When the robot's base axis overruns, this piece hits a fixed lug and passes the blow to a spring. It slides on a 10 mm hardened pin in the turning plate, between two ring springs of Ø25, one on each side. The plate and the lug's flanks will be set to your thickness.

Datum: the pin's centre, x outward from the robot's axis, y up; the pin runs square to both. A window 32 mm wide in x, centred on the pin, surrounds you. Below y −14 it narrows into a channel where only x 4 to 16 is free, down to y −24. The lug's top is at y −16, and its flat flank spans x 5.5 to 10.

The blow peaks at 7.5 kN along the pin, over 8 mm of travel, in either direction. It is rare, but nothing may stay bent. Greased, indoors, 600 a year.

The shape is flat, so C45 plate cut by laser gives it in one step, and a jig-drilled hole finishes it. It is 15 mm thick, so that its bore resists tilting on the pin, since the blow lands about 19 mm below the pin's centre. How well it slides under that tilt must be tested.

The body is 31 mm wide in the 32 mm window, which stops it from turning on the pin. It covers the faces of both springs.

A finger, 10.5 mm wide, hangs down to y −22.5 and overlaps the lug by 6.5 mm. The force acts about 5.3 mm below the finger's root. There the stress is 7,500 × 5.3 / (10.5 × 15² / 6) = 100 MPa in bending, well below the yield of C45. The inner corner has a 2 mm radius, so that no crack starts there.

The hole is 10.2 mm, which lets the dog slide freely on the pin.

The part in CadQuery (millimetres):

```python
"""Stop dog."""

import cadquery as cq

DOG_R, DOG_Z, DOG_T, DOG_FINGER = 79.5, 186, 15, (84.5, 95, 163.5)  # its pin's place; the finger from, to and down to
DOG_PIN = (10, 80)
DOG_BUFFER = (10.5, 25, 20)
PLATE_WEB = 172


def dog_side():
    """About the pin: a finger that hangs down to the lug, and a body that the window guides."""
    inner, outer, tip = DOG_FINGER[0] - DOG_R, DOG_FINGER[1] - DOG_R, DOG_FINGER[2] - DOG_Z
    sole, r, big = PLATE_WEB - DOG_Z, 2, 8
    top = DOG_BUFFER[1] / 2
    return (
        cq.Workplane("XY")
        .polyline([(outer, tip), (outer, top), (-outer, top), (-outer, sole), (inner, sole), (inner, tip)])
        .close()
        .extrude(DOG_T)
        .edges("|Z").edges("not >Y").fillet(r)
        .edges("|Z").edges(">Y").fillet(big)
    )


dog = (
    dog_side()
    .faces(">Z").workplane(origin=(0, 0, 0))
    .hole(DOG_PIN[0] + 0.2)
)

result = dog
```
